Inside a small servo, the output gear has to turn the shaft of a position sensor without pushing it sideways, and without any lost motion that would blur the reading. The sensor's shaft is 2 mm across with a flat that leaves 1.5 mm, and its flatted end is 1.9 mm long, measured up from its shoulder. Directly above that shoulder the gear has a slot 5.2 x 3.4 mm with 1 mm corner radii and 2.3 mm deep, on the same axis to within moulding tolerance. With both at mid-travel, the shaft's flat faces one end of the slot, square to its length. The coupling part goes onto the shaft first and the gear is then lowered over it. It carries only the sensor's friction, over 180 degrees of travel, in grease. 200,000 are needed a year.

Almost no torque but no play: that points to a small nylon moulding that deforms to fit. PA6 yields at the contact points without cracking.

The body is 3.3 mm wide and 2 mm high, so it clears the slot by 0.05 mm a side. The bore clears the D-shaped shaft by the same amount. Small half-round ribs then close the gaps: four on the long sides and four in the bore, each 0.05 mm tight. They crush on assembly and take up the tolerances of both neighbours, while the flat and the slot's sides carry the torque.

The outer ribs are chamfered at the top, where the gear comes down, and the bore's ribs at the bottom, where the shaft enters.

The body would be 4.9 mm long, but one end is cut back to 2.2 mm from the axis. The gate sits there, and its stub has 0.4 mm before it would touch the slot.

The model, in build123d:

```python
"""Potentiometer key. Clear of both the slot and the D shaft, and tight on each by its crush ribs."""

from math import cos, radians, sin
from build123d import *

edge_r = 0.2
lead_in = 0.3
slot_w = 3.4
slot_r = 1
key_l, key_h, key_play = 4.9, 2, 0.05
key_gate_x = 2.2  # one end is cut back, so that the gate's stub clears the slot
crush_r, crush, crush_dx, crush_angles = 0.25, 0.05, 2.4, (120, 240)  # ribs that take the play out of the key
pot_shaft_d = 2
pot_flat = 1.5
ON_BASE = (Align.CENTER, Align.CENTER, Align.MIN)


def level(z):
    return Plane.XY.offset(z)


def polar(radius, angle):
    return (radius * cos(angle), radius * sin(angle))


def top_edges(builder):
    return builder.edges().group_by(Axis.Z)[-1]


def pot_flat_plan(z, play=0):
    with BuildSketch(level(z)) as plan:
        Circle(pot_shaft_d / 2 + play)
        with Locations((pot_flat - pot_shaft_d / 2 + play, 0)):
            Rectangle(pot_shaft_d, pot_shaft_d, align=(Align.MIN, Align.CENTER), mode=Mode.SUBTRACT)
    return plan.sketch


def crush_rib(lead_in_end):
    with BuildPart() as rib:
        Cylinder(crush_r, key_h - edge_r, align=ON_BASE)
        chamfer(rib.edges().group_by(Axis.Z)[lead_in_end], lead_in / 2)
    return rib.part


outer_rib, inner_rib, stand = crush_rib(-1), crush_rib(0), crush_r - crush
with BuildPart() as key:
    with BuildSketch():
        RectangleRounded(key_l, slot_w - 2 * key_play, slot_r)
        with Locations((key_gate_x, 0)):
            Rectangle(key_l, slot_w, align=(Align.MIN, Align.CENTER), mode=Mode.SUBTRACT)
    extrude(amount=key_h)
    chamfer(top_edges(key), edge_r)
    extrude(pot_flat_plan(0, key_play), key_h, mode=Mode.SUBTRACT)
    with GridLocations(crush_dx, slot_w - 2 * stand, 2, 2):
        add(outer_rib)
    with Locations((0, 0, edge_r)):
        with Locations((pot_flat - pot_shaft_d / 2 + stand, 0)), GridLocations(1, pot_shaft_d / 2, 1, 2):
            add(inner_rib)
        with Locations(*[polar(pot_shaft_d / 2 + stand, radians(angle)) for angle in crush_angles]):
            add(inner_rib)

result = key.part
```
